The last gear of a toy robot's wheel drive turns the axle, and with it the wheel. Datum: the axle's line, and the inner face of the toothed rim; z points to the wheel.

**It must**
- turn with a 4 mm steel axle;
- mesh at 14.05 mm centres with a 10-tooth pinion of module 0.5, 20 degrees, shift +0.3, which spans z -0.9 to 3.1, at a ratio of 4.6:1;
- clear an 18.8 mm wheel on that pinion's spindle, from z -2.9 to -0.9;
- keep its place between two fixed bosses round the axle, which end at z -5.15 and z 3.15;
- carry 0.15 N m when the wheel is blocked, and run at 150 rpm in grease.

Yearly need: 120,000.

A ratio of 4.6 on ten teeth asks for 46 teeth, which are shifted in by 0.3 to suit the pinion. At 0.15 N m a tooth carries 0.15 / 0.0115 = 13 N, spread over a face of 3 mm.

The torque passes to the axle through a press fit, and 3 mm of gear would be a short grip. A hub therefore runs inward to z -5. It gives nearly 8 mm of bore at 3.96 mm diameter, with a small lead-in at its end. The neighbouring wheel comes within 14.05 - 9.4 = 4.65 mm of the axle's line; a hub of 7.6 mm diameter clears it by about 0.9 mm.

Hub end and outer face also place the gear, with 0.15 mm of play to each boss. The outer face is left flat to run on its boss. The groove is on the inner side, and thins the web to 1.8 mm.

It is moulded in acetal, which runs well against plastic bosses and needs no cutting of teeth.

CAD program (CadQuery, mm):

```python
"""Output gear."""

import math
import cadquery as cq

CORE_DRAFT = 0.6  # of the hub; the press bore is straight
PRESS = 0.04
MODULE, PRESSURE_ANGLE, SHIFT, BACKLASH, ADDENDUM = 0.5, 20, 0.3, 0.06, 1.05
OUTPUT_TEETH = 46
OUTPUT_W = 3
AXLE_D = 4


def tan(degrees):
    return math.tan(math.radians(degrees))


def polar(radius, degrees):
    return radius * math.cos(math.radians(degrees)), radius * math.sin(math.radians(degrees))


def turned(profile):
    """A profile of (radius, place along the axis), revolved about z."""
    return cq.Workplane("XZ").polyline(profile).close().revolve(360, (0, 0, 0), (0, 1, 0))


def gear_outline(teeth):
    """Involute teeth, one of them on +x; the wheel is shifted in."""
    shift, pitch = -SHIFT, MODULE * teeth / 2
    base = pitch * math.cos(math.radians(PRESSURE_ANGLE))
    root, tip = pitch - MODULE * (1.25 - shift), pitch + MODULE * (ADDENDUM + shift)

    def involute(r):
        return math.degrees(math.sqrt(max((r / base) ** 2 - 1, 0)) - math.acos(min(base / r, 1)))

    def half(r):
        thickness = MODULE * (math.pi / 2 + 2 * shift * tan(PRESSURE_ANGLE)) - BACKLASH
        return math.degrees(thickness / (2 * pitch)) + involute(pitch) - involute(r)

    radii = (root, (max(root, base) + tip) / 2 - 0.1, tip)
    outline = cq.Workplane("XY")
    for k in range(teeth):
        up, down = ([polar(r, 360 * k / teeth + way * half(r)) for r in radii] for way in (-1, 1))
        outline = outline.lineTo(*up[0]) if k else outline.moveTo(*up[0])
        outline = outline.threePointArc(up[1], up[2]).lineTo(*down[2]).threePointArc(down[1], down[0])
    return outline.close()


hub, bore = AXLE_D + 3.6, (AXLE_D - PRESS) / 2
hub_end = hub / 2 - (1.5 + 5) * tan(CORE_DRAFT)

result = (
    gear_outline(OUTPUT_TEETH)
    .extrude(OUTPUT_W)
    .cut(turned([(hub / 2, 0), (9, 0), (8.8, 1.2), (hub / 2 + 0.2, 1.2)]))
    .union(turned([(0, -5), (hub_end, -5), (hub / 2, 1.5), (0, 1.5)]))
    .cut(turned([(0, -5), (bore + 0.3, -5), (bore, -4.6), (bore, 4), (0, 4)]))
)
```
